Design the loose half of a split clamp that holds a cable conduit's arm on a robot wrist. Datum: wrist axis, x along the split, z = 0 on the ring's lip.

- It grips a ring seat of 118 mm diameter and 8 mm height, above a 122 mm lip.
- The other half has 6.6 mm holes at x = ±82, z = 19.5, in lugs whose faces lie 2 mm beyond the split. M6 x 20 bolts come through them, with no room to hold nuts.
- The conduit pulls with 100 N at 248 mm from the axis, so the clamp must resist 25 Nm of turning.
- Above z = 8, the robot's flange needs 130 mm diameter free.
- Wet with coolant; removed for cable work.
- 400 a year.

Turning is resisted by friction on the seat. At 0.15, each bolt must pull 25 / (4 x 0.15 x 0.059) = 710 N. The rim beside each lug is 6 mm thick and 22.5 mm wide. It is bent upward with 710 N x 16.5 mm / 135 mm³ = 87 MPa, and sideways and in tension with some 39 MPa more, so in S235 it would start to yield near 1.3 kN.

The neck that joins each lug to the rim, from the inner end of the bend to the edge of the foot, sets the size of the foot. If the foot reached only 28.5 mm from the split, the neck would be 12.8 mm wide. The same 710 N x 16.5 mm would twist it with 11,700 Nmm / 115 mm³ = 102 MPa of shear, and the bolt's direct pull would add 14 MPa. Together they count as 116 x 1.73 = 200 MPa of tension. Such a neck would start to yield near 830 N, only 17% above the pull needed, while tightening by torque scatters by a quarter. So the foot reaches 36 mm from the split. The neck is then 20 mm wide and bears (11,700 / 197 + 9) x 1.73 = 118 MPa, less than the rim, and laser-cut, bent and zinc-plated S235 is enough. The other half's lugs stand on 28.5 mm feet and take the same pull, so those must grow to 36 mm as well, and its designer is asked for that. Until it is done, the clamp must not be used: its bolts are set to about 1 kN, and the other half's necks would start to yield near 830 N. The bolts must be tightened to a set torque: 1.2 Nm gives about 1 kN.

The lugs are threaded M6 directly, since nuts cannot be held; 6 mm of thread equals the bolt's diameter. They are drilled and tapped after bending so that both line up.

The lug faces stand 2 mm back from the split. With the other half that leaves a 4 mm gap, and the bolts close on the ring rather than on the lugs. The rim is 156 mm across, and the lugs begin 70 mm from the axis, clear of the flange.

The part in OpenSCAD (millimetres):

```openscad
// Collar cap. The loose half of the split collar, on the side of -Y; the two clamp bolts screw into its lugs.

$fn = 96;
eps = 0.01;

RING = [[122, 6], [118, 8]];
COLLAR_T = 6;
COLLAR_D = 156;
COLLAR_BEND = 8;
COLLAR_GAP = 4;
// along the split, beside it, and upward; the foot leaves a neck of 20 to the rim
LUG_FROM = 70;
LUG_TO = 100;
LUG_FOOT = 36;
LUG_H = 34;
LUG_BOLT = [82, 19.5];

LUG_BEND = -COLLAR_GAP / 2 - COLLAR_T - COLLAR_BEND;
hole = 6;
foot_r = 2;
lug_r = 3;

// A square bend of inner radius r that starts at y = 0, and the flange that rises from it to height h.
// Drawn as y and height above the sheet's underside.
module bend_profile(h, t, r) {
    polygon([
        [-eps, 0],
        for (a = [-90 : 3 : 0]) [(r + t) * cos(a), r + t + (r + t) * sin(a)],
        [r + t, h],
        [r, h],
        for (a = [0 : -3 : -90]) [r * cos(a), r + t + r * sin(a)],
        [-eps, t]
    ]);
}

// The lug seen along the bolt, as x and height.
module lug_outline() {
    difference() {
        hull() {
            translate([LUG_FROM, -eps])
                square([LUG_TO - LUG_FROM, COLLAR_T]);
            for (x = [LUG_FROM + lug_r, LUG_TO - lug_r])
                translate([x, LUG_H - lug_r])
                    circle(lug_r);
        }
        translate(LUG_BOLT)
            circle(d = hole);
    }
}

module turned_up(t, r) {
    intersection() {
        translate([LUG_FROM - 1, 0, 0])
            rotate([90, 0, 90])
                linear_extrude(LUG_TO - LUG_FROM + 2)
                    bend_profile(LUG_H + 1, t, r);
        translate([0, r + t + 1, 0])
            rotate([90, 0, 0])
                linear_extrude(r + t + 2)
                    lug_outline();
    }
}

module plan() {
    difference() {
        // inner corners between the rim and the feet
        offset(r = -foot_r) offset(delta = foot_r) {
            circle(d = COLLAR_D, $fn = 360);
            offset(r = foot_r)
                square([2 * (LUG_TO - foot_r), 2 * (LUG_FOOT - foot_r)], center = true);
        }
        translate([-1.5 * LUG_TO, LUG_BEND])
            square([3 * LUG_TO, COLLAR_D]);
        circle(d = RING[1][0], $fn = 360);
    }
}

union() {
    linear_extrude(COLLAR_T)
        plan();
    for (side = [0, 1])
        mirror([side, 0, 0])
            translate([0, LUG_BEND, 0])
                turned_up(COLLAR_T, COLLAR_BEND);
}
```
